- Running edge for guide wheels on the sliding arm of a torch weaver; one lies along the arm's top and one along its bottom.
- Datum: the arm's centre line, on its side face.
- Arm: aluminium, 405 mm long. A ledge 1.5 mm high, 8.3 mm from the centre line, locates this part. M3 threads lie 13 mm from the centre line: one in the middle and others 95 and 190 mm to each side.
- Wheels: hardened, 90 degree V groove, 30.73 mm diameter, 11.13 mm wide. They run in a plane 3.175 mm off the arm's face. The groove's flanks would meet at 21 mm from the centre line.
- Stop screws: an M3x6 cap screw near each end of the bottom track, 13 mm from the centre line and 182 mm from the arm's middle. They back up the arm's own stops against the weaver's side panels. Both tracks are the same part.
- Load: up to 313 N on one wheel toward the arm's centre line, or 160 N sideways when the machine climbs a wall; strokes of 150 mm, all shift long.
- Spatter and grinding dust.
- 400 a year.

Hard wheels under 313 N would soon groove an aluminium edge, so the track is a separate steel part, 42CrMo4 with zinc plating, and can be replaced when worn.

Bright flat bar of 12.7 x 6.35 mm already has the right thickness for the wheels' plane, and only the V and the flat on its tip have to be milled. Its two 45 degree flanks are faced with the bar on an angle plate. They would meet at the bar's edge, so 0.6 mm is milled off there. That leaves the track 12.1 mm high, with a flat 1.2 mm wide, which keeps the tip off the bottom of the groove. The back edge lies against the arm's ledge, so the ledge takes the wheel load, and the screws take what pulls sideways.

The five M3 screws are countersunk, 8 mm below the V's apex. The wheels' rims reach 2.7 mm down and the heads start at 4.85 mm, so they pass clear. The track runs the arm's full 405 mm. An M3 thread lies near each end.

The part in CadQuery (millimetres):

```python
"""Track."""

import cadquery as cq

PLATE = 6.35
CLEAR = {2.5: 2.9, 3: 3.4, 4: 4.5, 5: 5.5, 6: 6.6, 8: 9}
SUNK_HEAD = {2.5: 5.5, 3: 6.3, 4: 8.96, 6: 13.44, 8: 17.92}  # where the head's cone runs out: ISO 7046 to M3, ISO 10642 above
ARM_NEAR = -214
ARM_FAR = 191
TRACK_H, TRACK_APEX, TRACK_FLAT, TRACK_SCREW_Z, TRACK_SCREW_YS = 12.7, 21, 0.6, 13, range(-190, 191, 95)
TRACK_END_Y = 182
ARM_L = ARM_FAR - ARM_NEAR


def make_track():
    """Its V edge points along +z, with the apex at z = 0."""
    half = PLATE / 2
    section = [(-half, -TRACK_H), (half, -TRACK_H), (half, -half), (TRACK_FLAT, -TRACK_FLAT), (-TRACK_FLAT, -TRACK_FLAT), (-half, -half)]
    side = cq.Workplane(cq.Plane(origin=(-half, 0, TRACK_SCREW_Z - TRACK_APEX), xDir=(0, 1, 0), normal=(-1, 0, 0)))
    return (
        cq.Workplane("XZ")
        .polyline(section)
        .close()
        .extrude(ARM_L / 2, both=True)
        .copyWorkplane(side)
        .pushPoints([(y, 0) for y in TRACK_SCREW_YS])
        .cskHole(CLEAR[3], SUNK_HEAD[3], 90)
        .copyWorkplane(side)
        .pushPoints([(-TRACK_END_Y, 0), (TRACK_END_Y, 0)])
        .hole(3)
    )


result = make_track()
```
